- Closes the top of a jack stand's collar behind the post. It seats the post's rear shoulder when the stand is closed, and steadies the teeth when it is raised.
- Datum: the collar's rim, and the line of the tooth tips with the post upright.
- Cheeks of structural steel, 25.4 mm apart, end 19.0 mm behind the tips. A 1.9 mm plate stands just inside that end.
- The closed post's shoulder reaches 8.8 mm behind the tips, with a 1.8 mm corner radius and an underside 21 mm wide, which casting draft slopes up 1 degree from its middle to each side. It comes down level with the rim and brings 8.6 kN.
- At each setting a tooth's flat underside is 7.5 mm below the rim. The teeth need 0.75 mm of play, and none may come to rest on this part.
- A safety pin passes underneath, its top 9.7 mm below the rim.
- Quantity: 60,000 a year.

Two jobs pull against each other. The shoulder wants a flat top that reaches far forward, while the teeth must find nothing there to stand on.

I slant the front face 28 degrees from upright. Its lower edge comes to 0.75 mm behind the tooth tips and guides them, and a tooth that leans back higher up slides off the slope. The top then starts 4.7 mm behind the tips. Inside its corner radius, the shoulder overlaps it by about 2.5 mm, so 8,600 N on 2.5 x 21 mm is 164 MPa. With the post half a millimetre further forward it is about 205. Those are means over the whole width. The draft lets the middle bear first: by an elastic estimate about 4 mm of the width, at some 860 MPa, so shoulder and seat yield there and bed in by a few hundredths of a millimetre. Structural steel, S355, takes that as a shallow dent and welds to the cheeks.

The thickness is 7.5 mm, which puts the guiding edge level with the tooth and leaves 2.2 mm above the safety pin.

A drawn flat bar of 25 x 7.5 mm already has the width, with 0.2 mm to each cheek. One slanted and one square saw cut finish the piece, 16.4 mm long underneath and 12.4 mm on top.

The part in CadQuery (millimetres):

```python
"""Cap. Closes the collar's top behind the post and carries the closed post's rear shoulder; its origin is the middle of its upper rear edge."""

from math import radians, tan
import cadquery as cq

SHEET = 3.42  # 10 gauge: the collar
FRONT_Y = -26
GAP = 25.4  # between the cheeks
CHEEK_TOP_Y = 22.5
WELD_GAP = 0.2  # to each cheek
CAP_T = 7.5  # drawn flat bar, level with the rim: the seat of the closed post's rear shoulder
CAP_SLANT = 28  # its front's lower edge guides a tooth at each setting; slanted, so that no tooth can stand on it
STOP_T = 1.9
POST_D = 25.5
FRONT_PLAY, REAR_PLAY = 0.55, 0.75  # unloaded: to the collar's front wall; to the cap
POST_Y = FRONT_Y + SHEET + FRONT_PLAY + POST_D / 2
GUIDE_Y = POST_Y + POST_D / 2 + REAR_PLAY
CAP_L = CHEEK_TOP_Y - STOP_T - GUIDE_Y  # along its underside
CAP_FLAT = CAP_L - CAP_T * tan(radians(CAP_SLANT))  # along its top

cap = (
    cq.Workplane("YZ")
    .polyline([(0, 0), (-CAP_FLAT, 0), (-CAP_L, -CAP_T), (0, -CAP_T)])
    .close()
    .extrude(GAP / 2 - WELD_GAP, both=True)
)

result = cap
```
